This plate carries a router's spindle up and down; 60 a year.

Datum: the front faces of two risers on the guide blocks, and the risers' mid-height. Each riser is 40 wide and 222 high; they stand 120 apart. Each takes two 5 mm pins, 50 above and below the middle, and passes eight M4 into its blocks, on 26 squares centred 79 above and below. A nut housing lies between them, 50 up, with four M5 threads, 44 x 24.

The spindle is 80 across and 200 long, with its lower end 246 below the middle. Its axis may lie at most 40 in front of the datum. Its clamp is 70 high, centred 188 down. The clamp's feet lie 12 behind the axis, with four M6 at 134 x 46, and a body 88 wide reaches back between them.

At the top of travel a drive housing, 57 wide, comes down to 95 above the middle and stands 6 in front.

A clip holds the spindle's cable to the plate's front by one M4, 79 above the middle and, seen from the front, 60 to the right.

The bit, 335 below the middle, takes 200 N sideways. The whole machine may give 0.4 mm there.

With an 80 spindle at most 40 out, the plate can't pass behind it. The spindle is let into a slot 80 wide and 200 high, which puts its axis 37 in front of the risers.

That leaves two legs, 40 wide, to carry the cut. They are free for 42 between clamp and risers, and at 25 thick they let the bit move about 0.05 mm at 200 N. Stiffness goes with the cube of thickness: at 15 it would be over 0.2, half the machine's allowance.

At the bottom the slot widens to 88 over 80 of height. The clamp's body fits between these flanks, which set the spindle upright. A notch at the top, 64 x 28, passes the drive housing.

The plate is 160 x 334, milled from 6061-T6 in two set-ups. All screws to risers and nut go in from the front, in counterbores, and four through holes take the pins.

The part in CadQuery (millimetres):

```python
"""Slide.

The origin is the middle of the lower edge, on the back face, which lies on the risers; their mid-height is at y = 223. y points up, z to the front.
"""

import cadquery as cq

PITCH = {2.5: 0.45, 3: 0.5, 4: 0.7, 5: 0.8, 6: 1, 8: 1.25, 16: 2}
CORE = {2.5: 2.05, 3: 2.5, 4: 3.3, 5: 4.2, 6: 5, 8: 6.8}
CLEAR = {3: 3.4, 4: 4.5, 5: 5.5, 6: 6.6, 8: 9, 16: 17.5}
SINK = {4: 8, 5: 10, 6: 11}  # counterbores
PIN_D = 5
GUIDE = {20: dict(w=20, h=17.5, m=5, hole=6, sink=9.5, deep=8.5, top=30, wide=44, long=77.5, steel=50.5, along=36, across=32),
         15: dict(w=15, h=15, m=4, hole=4.5, sink=7.5, deep=5.3, top=28, wide=34, long=61.4, steel=39.4, along=26, across=26)}
NUT_SCREWS = (44, 24)
Z_RAIL_PITCH = 120
SLIDE_W = 160
SLIDE_H = 334
SLIDE_T = 25
SLIDE_FORK = (64, 28)
SPINDLE_SLOT, REGISTER = (80, 200), (88, 80)  # width and height of the spindle's slot, and of its wider part for the clamp's body
RISER_L = 222
RISER_PINS = 100
Z_BLOCK_PITCH = 158
RISER_AT, Z_NUT_AT, RISER_SINK, NUT_SINK = SLIDE_H - RISER_L / 2, 273, 6.9, 7.9
CLAMP_T = 70
CLAMP_SCREWS = (134, 46)


def row(pitch, count):
    return [pitch * (k - (count - 1) / 2) for k in range(count)]


def four(across, along, x=0, y=0):
    return [(x + a, y + b) for a in row(across, 2) for b in row(along, 2)]


RISER_HOLES = [p for w in row(Z_BLOCK_PITCH, 2) for p in four(GUIDE[15]["across"], GUIDE[15]["along"], 0, w)]
SLIDE_RISER_HOLES = [(u + a, RISER_AT + b) for u in row(Z_RAIL_PITCH, 2) for a, b in RISER_HOLES]
SLIDE_NUT_HOLES = four(*NUT_SCREWS, 0, Z_NUT_AT)
SLIDE_CLAMP_HOLES = four(*CLAMP_SCREWS, 0, CLAMP_T / 2)
SLIDE_PINS = four(Z_RAIL_PITCH, RISER_PINS, 0, RISER_AT)
SLIDE_CLIP = (Z_RAIL_PITCH / 2, RISER_AT + Z_BLOCK_PITCH / 2)


def opening(size, radius, y=0):
    """A rounded block that reaches size[1] to either side of y."""
    return (
        cq.Workplane("XY")
        .box(size[0], 2 * size[1], SLIDE_T, centered=(True, True, False))
        .edges("|Z")
        .fillet(radius)
        .translate((0, y, 0))
    )


def tap(part, points, m, depth):
    """Blind tapped holes: the thread, and the drill's run-out beyond it."""
    return (
        part.pushPoints(points)
        .hole(m, depth)
        .pushPoints(points)
        .hole(CORE[m], depth + 2 * PITCH[m])
    )


slide = (
    cq.Workplane("XY")
    .box(SLIDE_W, SLIDE_H, SLIDE_T, centered=(True, False, False))
    .edges("|Z")
    .fillet(4)
    .cut(opening(SLIDE_FORK, 8, SLIDE_H))  # passes the drive housing
    .cut(opening(SPINDLE_SLOT, 12))
    .cut(opening(REGISTER, 6))  # sets the clamp upright
)
slide = (
    slide.faces(">Z")
    .workplane(origin=(0, 0, 0))
    .pushPoints(SLIDE_RISER_HOLES)
    .cboreHole(CLEAR[4], SINK[4], RISER_SINK)
    .pushPoints(SLIDE_NUT_HOLES)
    .cboreHole(CLEAR[5], SINK[5], NUT_SINK)
    .pushPoints(SLIDE_PINS)
    .hole(PIN_D)
)
slide = tap(slide, SLIDE_CLAMP_HOLES, 6, 17)
slide = tap(slide, [SLIDE_CLIP], 4, 9)

result = slide
```
